In a small three-stage planetary gearhead, one ring gear serves all stages and also acts as the overload release: it must ride over a fixed face cam when the output is forced.

Z = 0 is the lower face of the first planets.

- Planets: module 0.3, 15 teeth, no shift, 20°, three to a stage at 4.14 mm from the axis. Rows at Z 0 to 2.6, 4.3 to 6.9 and 8.6 to 11.2. The suns have 12 teeth.
- Fixed cam: three lobes with 30° flanks, between 15.6 and 18 mm diameter, crests at Z −0.1, roots at −0.7.
- Spring: 15.8 mm inside, 19 mm outside, 75 N when 9.1 mm long; its far seat is at Z 10.1.
- Housing bore 19.5 mm. Guide bore 15.7 mm from Z 10.1, closed at 13.0.
- Output torque: 0.44 N·m held, up to 0.75 at slip.
- Greased; 1,000 a year.

Twelve sun teeth and planets of 15 call for 12 + 2 × 15 = 42 teeth in the ring. One continuous toothing, 12.2 mm long, serves the three rows and can be broached in one pass.

The spring must reach 9.1 mm from its seat, so a flange ends at Z 1.0 to carry it. The flange is 19.2 mm across, which runs free in the housing, and its underside has three lobes 0.6 mm deep. They overlap the cam by 0.5 mm and stay 0.1 mm off its roots, so the flanks bear without play. The barrel ends at Z 12.2, which leaves 0.8 mm for that lift.

Outside, 15.5 mm slides in the guide and leaves about 1 mm of wall behind the teeth. At slip each last-stage planet loads its tooth with 0.75 × 42/54 / (3 × 0.0063) = 31 N. That is little; it is the sliding cam flanks that need a hard face. So the piece is turned from 16MnCr5, its cam milled, and given a thin hard case.

The model, in CadQuery:

```python
"""Ring gear. The brief's Z = 0, the lower face of the first planets, is z = 1.4 here."""

import math
import cadquery as cq

END_PLAY = 0.1
LEAD_IN = 0.3
RING_GEAR = (0.3, 42, 0.3)
FINE_BACKLASH, RING_ADDENDUM = 0.02, 0.75  # the ring's teeth are shortened to clear the planets' roots
RING_CAM = (3, 0.5, 16.8)
CAM_ANGLE = 30


def polar(radius, angle):
    return radius * math.cos(math.radians(angle)), radius * math.sin(math.radians(angle))


def cam_height(cam):
    """Its crests stay clear of its mate's roots, so that the flanks bear without play."""
    return cam[1] + END_PLAY


def gap_angle(cam, z):
    """Half the angle of a cam's gap at that height over its root."""
    lobes, _, mean_d = cam
    return 90 / lobes + math.degrees((2 * z - cam_height(cam) - END_PLAY) / math.tan(math.radians(CAM_ANGLE)) / mean_d)


PLANET_Z = 1.4
RING_GEAR_D, RING_GEAR_TOP, RING_FLANGE_D, RING_FLANGE_T, CROWN_BORE = 15.5, 13.6, 19.2, 1, 15.6


def toothed(gear, backlash, addendum, dedendum):
    """The outline of a 20 degree involute gear with a tooth on +X."""
    module, count, shift = gear
    pressure = math.radians(20)
    base, root, tip = module * count / 2 * math.cos(pressure), module * (count / 2 - dedendum + shift), module * (count / 2 + addendum + shift)
    involute = lambda angle: math.tan(angle) - angle
    thickness = module * (math.pi / 2 + 2 * shift * math.tan(pressure)) - backlash
    half = lambda r: math.degrees(thickness / (module * count) + involute(pressure) - involute(math.acos(base / r)))
    middle = (root + tip) / 2
    outline = cq.Workplane("XY").moveTo(*polar(root, -half(root)))
    for tooth in (k * 360 / count for k in range(count)):
        outline = (
            outline
            .threePointArc(polar(middle, tooth - half(middle)), polar(tip, tooth - half(tip)))
            .threePointArc(polar(tip, tooth), polar(tip, tooth + half(tip)))
            .threePointArc(polar(middle, tooth + half(middle)), polar(root, tooth + half(root)))
            .threePointArc(polar(root, tooth + 180 / count), polar(root, tooth + 360 / count - half(root)))
        )
    return outline.close()


def cam_gaps(cam):
    """The gaps of a face cam from its root up, the first about +X. Their flanks are radial, so that two cams bear on whole faces."""
    lobes, _, mean_d = cam

    def corners(z):
        half = gap_angle(cam, z)
        return [polar(mean_d / 4, -half), polar(1.5 * mean_d, -half), polar(1.5 * mean_d, half), polar(mean_d / 4, half)]

    gap = (
        cq.Workplane("XY")
        .polyline(corners(0)).close()
        .workplane(offset=cam_height(cam))
        .polyline(corners(cam_height(cam))).close()
        .loft(ruled=True)
    )
    gaps = gap
    for k in range(1, lobes):
        gaps = gaps.union(gap.rotate((0, 0, 0), (0, 0, 1), k * 360 / lobes))
    return gaps


def ring_teeth():
    return toothed(RING_GEAR, -FINE_BACKLASH, addendum=1.25, dedendum=RING_ADDENDUM)


def ring_gear_blank():
    """The ring before its toothed bore is cut."""
    crest, seat = PLANET_Z - cam_height(RING_CAM), PLANET_Z + RING_FLANGE_T
    corners = [(0, PLANET_Z), (CROWN_BORE, PLANET_Z), (CROWN_BORE, crest), (RING_FLANGE_D, crest), (RING_FLANGE_D, seat), (RING_GEAR_D, seat),
               (RING_GEAR_D, RING_GEAR_TOP - LEAD_IN), (RING_GEAR_D - 2 * LEAD_IN, RING_GEAR_TOP), (0, RING_GEAR_TOP)]
    return cq.Workplane("XZ").polyline([(d / 2, z) for d, z in corners]).close().revolve(360, (0, 0, 0), (0, 1, 0))


result = (
    ring_gear_blank()
    .cut(ring_teeth().extrude(RING_GEAR_TOP))
    .cut(cam_gaps(RING_CAM).rotate((0, 0, 0), (0, 1, 0), 180).translate((0, 0, PLANET_Z)))
)
```
